When the key of a clockwork figure is let go, this toothed piece keeps the mainspring wound. It is pressed on a knurl 5.54 mm across on the winding arbor, against one face of the great wheel, which it also holds in place endwise. A click 1.5 mm thick, with a tip of 0.6 mm radius, pivots on that wheel 15.2 mm from the arbor's axis; its hub has a radius of 3 mm, and a light spring presses it inward with about 0.6 N. Another wheel turns 3 mm from the great wheel's face and overlaps this space. The spring's torque reaches 240 N mm, and the product sells 500 a year.

The piece must hold 240 N mm on one tooth, inside a radius of 12.2 mm and a depth of 3 mm. I mill it on the end of a brass C360 slug and part it off, so the teeth are cut in the same setting as the reamed 5.5 mm bore.

Twenty teeth catch the key every 18°. They run from 9 to 11 mm radius and are 1.5 mm thick, like the click. With the force taken at the root radius, one tooth carries 240 / 9 = 27 N. At the tip, 2 mm up from a base 2.8 mm wide, that bends it to about 27 N/mm².

The steep faces lean forward by about 6.6°, so the load draws the click in and the light spring only has to start it. A 0.52 mm fillet at each root suits a small end mill. The tips keep a 0.46 mm land, since a sharp brass edge would wear.

CAD program (OpenSCAD, mm):

```openscad
// Ratchet. The steep face of one tooth stands on +y, a little undercut; the spring turns it clockwise.

$fn = 96;
eps = 0.01;

ratchet_bore = 5.5;
ratchet_r = 11;
ratchet_root = 9;
ratchet_teeth = 20;
ratchet_t = 1.5;
ratchet_fillet = 0.52;
ratchet_hook = 1.2;

function polar(r, angle) = [r * cos(angle), r * sin(angle)];

corners = [
    for (k = [0 : ratchet_teeth - 1],
         c = [[ratchet_root, 0], [ratchet_r, -ratchet_hook], [ratchet_r, ratchet_hook]])
        polar(c[0], 90 + 360 * k / ratchet_teeth + c[1])
];

module outline() {
    // Only the roots are rounded; the tips stay sharp.
    offset(r = -ratchet_fillet)
        offset(delta = ratchet_fillet)
            polygon(corners);
}

difference() {
    linear_extrude(ratchet_t)
        outline();
    translate([0, 0, -eps])
        cylinder(d = ratchet_bore, h = ratchet_t + 2 * eps);
}
```
